Where a drone's 20 mm leg tube meets its 18 mm ground runner at a right angle, two equal pieces close round both tubes from opposite sides; this is one of them. From the runner's axis, the leg's tube starts 9 mm up, and both tubes have 4.2 mm cross holes square to the plane of the two axes, the runner's on its own axis under the leg and the leg's 26 mm up. Hard landings send 295 N up the leg and try to tilt the runner against it, the joint lives in mud and spray, and a year's output takes 16,000 pieces.

The leg's end rests on the runner, so the joint mainly has to keep the two square and stop them from parting. Each half wraps 44 mm of runner and 27 mm of leg with 3 mm walls. A web fills both corners between them against tilting.

The halves stop 0.4 mm short of the middle plane, so two tapping screws squeeze the tubes before the faces meet. One screw place has a clearance hole and the other a pilot hole, so a single shape serves both sides.

Grip alone could slip in mud, so an M4 bolt passes through each tube. Its bosses end 14.5 mm from the middle plane and give head and nut a flat seat. PA6-GF30 stands the knocks, and the open half-shells draw from a plain two-part mould.

CAD program (FreeCAD, mm):

```python
"""Skid tee. Half of the clamp for a skid and a leg; a screw from each side draws the gap shut, and a bolt goes through each tube."""

import math
import FreeCAD as App
import Part
from FreeCAD import Vector

DRAFT = 1
SKID_D = 18
LEG_D = 20
CROSS_PAD = (7, 14.5)
CROSS_D = 4.2
TEE_WALL, TEE_L, TEE_BRANCH, TEE_GAP, TEE_SCREW, TEE_BOLTS = 3, 44, 36, 0.4, 17, (0, 26)
X, Y, Z = Vector(1, 0, 0), Vector(0, 1, 0), Vector(0, 0, 1)


def tan(angle):
    return math.tan(math.radians(angle))


def inset(points, by):
    """A counterclockwise outline with every edge moved inward."""
    ring = [Vector(u, v, 0) for u, v in points]
    normals = [Z.cross(b - a).normalize() for a, b in zip(ring, ring[1:] + ring[:1])]
    moved = [p + (m + n) * (by / (1 + m.dot(n))) for p, m, n in zip(ring, normals[-1:] + normals, normals)]
    return [(p.x, p.y) for p in moved]


def outline(points, y=0):
    """A closed wire through (x, z) points at height y."""
    ring = [Vector(u, y, v) for u, v in points]
    return Part.makePolygon(ring + ring[:1])


def prism(points, height, draft=0.0):
    """An outline extruded along Y; it narrows by the draft as it goes."""
    low = outline(points)
    high = outline(inset(points, height * tan(draft)), height)
    return Part.makeLoft([low, high], True, True)


def peg(at, way, d, length, draft=0.0):
    """A round boss, pin or hole."""
    if draft:
        return Part.makeCone(d / 2, d / 2 - length * tan(draft), length, Vector(*at), way)
    return Part.makeCylinder(d / 2, length, Vector(*at), way)


def turned(profile, axis=Z):
    """Revolves (radius, height) about Z, or (x, radius) about X."""
    return Part.Face(outline(profile)).revolve(Vector(0, 0, 0), axis, 360)


a, b, end = SKID_D / 2, LEG_D / 2, TEE_L / 2
skid = turned([(-end, 0), (-end, a), (0.8 - end, a + TEE_WALL), (end - 0.8, a + TEE_WALL), (end, a), (end, 0)], X)
leg = turned([(0, 0), (b + TEE_WALL, 0), (b + TEE_WALL, TEE_BRANCH - 0.8), (b, TEE_BRANCH), (0, TEE_BRANCH)])
web = prism([(-end + 1, 3), (end - 1, 3), (end - 1, TEE_SCREW + 2), (b, TEE_BRANCH - 4), (-b, TEE_BRANCH - 4), (1 - end, TEE_SCREW + 2)], 3, DRAFT)
bosses = [peg((s * TEE_SCREW, 0, TEE_SCREW), Y, 7.4, high, DRAFT) for s, high in ((1, 5), (-1, 10))]
bosses += [peg((0, 0, z), Y, 9.6, CROSS_PAD[1], DRAFT) for z in TEE_BOLTS]
half = skid.multiFuse([leg, web] + bosses).removeSplitter()

# bores for the tubes
half = half.cut(peg((-end, 0, 0), X, SKID_D, TEE_L))
half = half.cut(peg((0, 0, 0), Z, LEG_D, TEE_BRANCH))

# the half beyond the gap
half = half.common(Part.makeBox(100, 50, 100, Vector(-50, TEE_GAP, -50)))

# screw and bolt holes
holes = [peg((TEE_SCREW, 0, TEE_SCREW), Y, 3.1, 5), peg((-TEE_SCREW, 0, TEE_SCREW), Y, 2.35, 8.8)]
holes += [peg((0, 0, z), Y, CROSS_D, CROSS_PAD[1]) for z in TEE_BOLTS]
for hole in holes:
    half = half.cut(hole)

result = half.removeSplitter()
Part.show(result)
```
